- Seals a cast cover to the flank of a robot's forearm, over a belt drive.
- Both faces are machined flat. Their outline is a slot shape: two 56 mm radii with centres 320 mm apart.
- Six M4 cover screws, measured from the rear centre along the length and across: (107, ±50), (213, ±50), (−50, 0), (370, 0).
- The cover's wall is 3.5 mm thick at the joint, with a round boss of 6 mm radius at each screw.
- Parts inside reach up to 43 mm from the long centre line.
- Outside: weld fume, dust and spatter. Inside: traces of grease.
- The cover comes off for belt service.
- Two per robot, 600 a year.

Grease inside rules out natural rubber, so I take NBR sheet and cut it with a steel-rule die, which is cheap even for an outline 432 mm long.

The sheet is 1 mm thick, and tightening the cover squeezes it to about 0.8. That takes up small unevenness between two machined faces while the cover still sits firmly.

The band is 6 mm wide and follows the outer edge. That covers the 3.5 mm wall with some room for misplacement. At each screw it widens to a round eye of 5.8 mm radius with a 4.5 mm hole, so the boss has rubber under it too and the screws hold the gasket in place. The eyes reach in to 44.2 mm from the centre line, 1.2 mm clear of the parts inside. The shape is symmetrical about its length, so it fits both flanks.

CAD program (CadQuery, mm):

```python
"""Side gasket. x runs along its length; the rear centre, from which the brief measures, is at x = 340, y = 0."""

import cadquery as cq

CLEARANCE = {3: 3.4, 4: 4.5, 5: 5.5, 6: 6.6, 8: 9, 10: 11, 14: 15.5, 16: 18}

FOREARM_LENGTH = 660
CHEEK_R = 56
CHEEK_X = 340
GASKET_T = 1
SIDE_COVER_SPOTS = [(x, z) for x in (447, 553) for z in (50, -50)] + [(290, 0), (710, 0)]


def cheek(grow=0):
    diameter = 2 * (CHEEK_R + grow)
    return (
        cq.Workplane("XY", origin=((CHEEK_X + FOREARM_LENGTH) / 2, 0, 0))
        .slot2D(FOREARM_LENGTH - CHEEK_X + diameter, diameter)
        .extrude(GASKET_T)
    )


spots = cq.Workplane("XY").pushPoints(SIDE_COVER_SPOTS)

gasket = (
    cheek()
    .cut(cheek(-6))
    .union(spots.circle(5.8).extrude(GASKET_T))
    .cut(spots.circle(CLEARANCE[4] / 2).extrude(GASKET_T))
)

result = gasket
```
